A delivery cart carries a cabinet for goods, built in two halves. This part is the front half of its wall. Zero is the centre of the cabinet's underside.

- Outline, to match the base and deck: an arc of 342 mm radius out to 185 mm either side, a straight face to 237 mm aside and 206 mm forward, then straight back to the rear half at 0.
- Height 296 mm.
- A 2 mm floor sheet fits inside at the bottom, a 3 mm ring frame inside at the top.
- Front window: 286 mm wide, heights 58 to 261 mm.
- Side openings for a door and a panel: same heights, from the joint to 154 mm forward.
- The two halves carry 400 N from the deck above.
- Wiped with disinfectant, knocked by trolleys. 200 a year.

Daily wiping and knocks call for stainless 304, here 1.5 mm thick. The blank is laser-cut with its openings, rolled to the arc in the middle and folded at four upright lines. No forming tool is needed for 200 a year. The inside bend radius equals the sheet thickness.

Strength is not what sets the thickness. Between front and side openings stands a bent corner column about 195 mm wide, and the cabinet has four. Each carries 100 N over some 290 mm², about 0.3 MPa. The folds keep these columns stiff against knocks.

Strips of 58 mm below and 35 mm above the openings tie the columns together and give edges for welding to floor, ring frame and rear half. After welding, the shell is brushed and passivated.

CAD program (CadQuery, mm):

```python
"""Front shell."""

import math
import cadquery as cq

BASE_H = 383
CREASE_X = 185  # where the arc meets the corner face
CAB_R, CAB_W, CAB_CORNER, CAB_H = 342, 237, 206, 296
CAB_T = 1.5
WINDOW_Z, WINDOW_X, WINDOW_Y = (441, 644), 143, 154
BEND_R = 1.5  # inside radius


def on_arc(radius, x):
    return math.sqrt(radius**2 - x**2)


def half_wall(height):
    """Half of the cabinet's outline in sheet: a rolled arc, two corner faces and two half sides."""
    crease_y = on_arc(CAB_R, CREASE_X)
    return (
        cq.Workplane("XY")
        .moveTo(-CAB_W, 0)
        .lineTo(-CAB_W, -CAB_CORNER)
        .lineTo(-CREASE_X, -crease_y)
        .threePointArc((0, -CAB_R), (CREASE_X, -crease_y))
        .lineTo(CAB_W, -CAB_CORNER)
        .lineTo(CAB_W, 0)
        .close()
        .extrude(height)
        .edges("|Z and (not >Y)")
        .fillet(BEND_R + CAB_T)
        .faces("|Z or >Y")
        .shell(-CAB_T)
    )


z0, z1 = (z - BASE_H for z in WINDOW_Z)

side_windows = (
    cq.Workplane("XY", origin=(0, 0, z0))
    .rect(2 * CAB_R, 2 * WINDOW_Y)
    .extrude(z1 - z0)
)

# a wedge from the axis, so the window's sides are radial
window_y = on_arc(CAB_R, WINDOW_X)
front_window = (
    cq.Workplane("XY", origin=(0, 0, z0))
    .polyline([(0, 0), (-2 * WINDOW_X, -2 * window_y), (2 * WINDOW_X, -2 * window_y)])
    .close()
    .extrude(z1 - z0)
)

result = half_wall(CAB_H).cut(side_windows).cut(front_window)
```
